- Carries culture dishes of 90 mm in an incubator, and lets air rise past them.
- Rests on ribs along both chamber walls. The walls are 474 mm apart, the rib crests 456 mm. Ribs repeat every 50 mm in height, are 26.9 mm wide at the foot, and slope at 50° to the wall.
- The ribs run from 43 to 453 mm behind the cabinet's front face. A duct stops the shelf at 493 mm.
- Load 69 N, spread; sag at most 4 mm.
- Drawn out 180 mm for loading. It must not tip if someone leans on the front, yet must come right out without tools.
- 37 °C and saturated air, baked at 180 °C, wiped with ethanol.
- Yearly quantity: 8,000.

Bare sheet would sag at its free edges, so I turn the front and both sides down 12 mm. The side flanges stand on the ribs' slopes, which centre the 470 mm width. The depth is 450 mm, from the duct to the ribs' front ends.

The rear edge turns up 13 mm instead. It stiffens that edge, and once the shelf is drawn it runs 3.4 mm under the next rib. If the front is pushed down, the rear catches there.

Thickness follows from sag. A solid 1.2 mm plate held at its edges sinks about 1.9 mm under 69 N. Holes and springing edges bring that to roughly 3 mm, to be tested; in bending, a 1 mm plate would sink 1.7 times as far.

The air passes 281 staggered holes of 10 mm, small enough for any dish to stand level. Stainless 304 is turret punched, folded and electropolished, so moisture finds no burrs.

CAD program (CadQuery, mm):

```python
"""Shelf, drawn upside down: dishes stand on the face at z = 0, +z points down, and the rear is at -y."""

import cadquery as cq

SHELF_W, SHELF_D, SHELF_H, T_SHELF = 470, 450, 12, 1.2
SHELF_GUARD = 13  # the rear edge stands up under the next rib, against tipping
SHELF_HOLE, SHELF_PITCH = 10, 25

w, d, t = SHELF_W / 2, SHELF_D / 2, T_SHELF

# sheet with the left and right flanges
sides = (
    cq.Workplane("XZ")
    .moveTo(-w, SHELF_H)
    .lineTo(-w, 2 * t)
    .tangentArcPoint((2 * t - w, 0), relative=False)
    .lineTo(w - 2 * t, 0)
    .tangentArcPoint((w, 2 * t), relative=False)
    .lineTo(w, SHELF_H)
    .lineTo(w - t, SHELF_H)
    .lineTo(w - t, 2 * t)
    .tangentArcPoint((w - 2 * t, t), relative=False)
    .lineTo(2 * t - w, t)
    .tangentArcPoint((t - w, 2 * t), relative=False)
    .lineTo(t - w, SHELF_H)
    .close()
    .extrude(d - 2 * t, both=True)
)

# sheet with the guard at -y and the flange at +y
ends = (
    cq.Workplane("YZ")
    .moveTo(t - d, -SHELF_GUARD)
    .lineTo(t - d, -t)
    .tangentArcPoint((2 * t - d, 0), relative=False)
    .lineTo(d - 2 * t, 0)
    .tangentArcPoint((d, 2 * t), relative=False)
    .lineTo(d, SHELF_H)
    .lineTo(d - t, SHELF_H)
    .lineTo(d - t, 2 * t)
    .tangentArcPoint((d - 2 * t, t), relative=False)
    .lineTo(2 * t - d, t)
    .tangentArcPoint((-d, -t), relative=False)
    .lineTo(-d, -SHELF_GUARD)
    .close()
    .extrude(w - 2 * t, both=True)
)

shelf = sides.union(ends)

# two staggered grids of holes
for nx, ny in [(17, 9), (16, 8)]:
    holes = (
        cq.Workplane("XY")
        .rarray(SHELF_PITCH, 2 * SHELF_PITCH, nx, ny)
        .circle(SHELF_HOLE / 2)
        .extrude(T_SHELF)
    )
    shelf = shelf.cut(holes)

result = shelf
```
